Solder wire of 0.4 to 1.2 mm comes off a reel at changing angles and has to enter a robot's feed rollers 9 mm in front of the feeder's plate. Two fixed guides on the plate, 18.8 mm apart, lead it there; each is held by an M3 x 20 cap screw with a 5.5 mm head, which needs about 7 mm of thread in the plate. The wire pulls with up to 5 N and rubs on them all day, with flux about, and a year's machines take 800 guides.

A round post with a groove guides the wire from any side and needs no aligning. The groove is centred 9 mm above the plate, 2 mm wide and 2 mm deep, so the thickest wire lies wholly inside it and thin wire can't wander far. Soft solder that comes in at a slant drags over the groove's two lips, and sharp ones would shave it. Both lips therefore have a 0.5 mm radius; the 1.5 mm of straight wall left below it is still deeper than the thickest wire.

The post is 13 mm high, which leaves the M3 x 20 screw its 7 mm in the plate. Its 11 mm head gives the groove two full shoulders and the screw head a wide seat; the lowest 5 mm are necked to 7 mm. If the wire doubles back, it pulls with 10 N at 9 mm, only 90 N mm, which the clamped foot holds easily.

Stainless 303 resists the flux and the rubbing. Every surface is round, so the post is turned, grooved and drilled 3.4 mm from bar, with the neck cut in a second chucking.

The part in CadQuery (millimetres):

```python
"""Guide post."""

import cadquery as cq

POST_D = 11
POST_NECK = 7
POST_L = 13
WIRE_Z = 9
LIP_R = 0.5  # of the groove's lips, so that they don't shave the solder

r = POST_D / 2
neck = POST_NECK / 2

result = (
    cq.Workplane("XZ")
    .moveTo(1.7, 0)
    .lineTo(neck, 0)
    .lineTo(neck, 5)
    .lineTo(r, 5)
    .lineTo(r, WIRE_Z - 1 - LIP_R)
    .tangentArcPoint((r - LIP_R, WIRE_Z - 1), relative=False)
    .lineTo(neck, WIRE_Z - 1)
    .lineTo(neck, WIRE_Z + 1)
    .lineTo(r - LIP_R, WIRE_Z + 1)
    .tangentArcPoint((r, WIRE_Z + 1 + LIP_R), relative=False)
    .lineTo(r, POST_L - 0.5)
    .lineTo(r - 0.5, POST_L)
    .lineTo(1.7, POST_L)
    .close()
    .revolve(360, (0, 0, 0), (0, 1, 0))
)
```
